Close the open end of the motor covers on a rental camera head. Each head has two, so that is 300 a year.

The cover is a printed nylon sleeve. At its end it has a 37.3 mm bore and is 42.4 mm outside, with a 0.5 mm bevel on the outer edge. Inside, the motor's terminals come to 5.2 mm below the rim, and two 1.5 mm leads are knotted over them. They need at least 6 mm of height.

On the tilt axis this end sticks out furthest from the head, so it meets door frames and flight cases first. The closure stays on for good; the whole cover comes off for service.

The end takes the knocks, so I make the cap in 6061, turned from bar in one simple shape.

A spigot 37.1 mm across and 1.5 deep centres it in the cover. The 0.1 mm gap all round takes adhesive, which suits a joint that is never opened and saves screws in thin nylon.

The visible disc is 41 mm across. The cover's bevel leaves a flat rim of 41.4 mm, so the disc sits wholly on the flat with no lip to catch. It stands 2.5 mm high, with a 0.8 mm bevel on its edge.

A solid disc would leave the leads too little room. I hollow the underside to 34.5 mm, up to a 1.5 mm roof. That gives 5.2 + 1.0 = 6.2 mm above the terminals, and leaves the spigot a 1.3 mm wall.

The model, in OpenSCAD:

```openscad
// Motor cap.

$fn = 96;

FINE_EDGE = 0.3;
LOOSE = 0.2;
CAN_D = 34.5;
COVER_BORE = 37.3;
MOTOR_CAP_D = 41;
MOTOR_CAP_H = 2.5;
MOTOR_CAP_SPIGOT = 1.5;
MOTOR_CAP_ROOF = 1.5;
MOTOR_CAP_CHAMFER = 0.8;

module motor_cap() {
    spigot_r = (COVER_BORE - LOOSE) / 2;
    cap_r = MOTOR_CAP_D / 2;
    can_r = CAN_D / 2;

    rotate_extrude()
        polygon([
            // outside
            [spigot_r - FINE_EDGE, -MOTOR_CAP_SPIGOT],
            [spigot_r, -MOTOR_CAP_SPIGOT + FINE_EDGE],
            [spigot_r, 0],
            [cap_r, 0],
            [cap_r, MOTOR_CAP_H - MOTOR_CAP_CHAMFER],
            [cap_r - MOTOR_CAP_CHAMFER, MOTOR_CAP_H],
            // inside
            [0, MOTOR_CAP_H],
            [0, MOTOR_CAP_H - MOTOR_CAP_ROOF],
            [can_r, MOTOR_CAP_H - MOTOR_CAP_ROOF],
            [can_r, -MOTOR_CAP_SPIGOT]
        ]);
}

motor_cap();
```
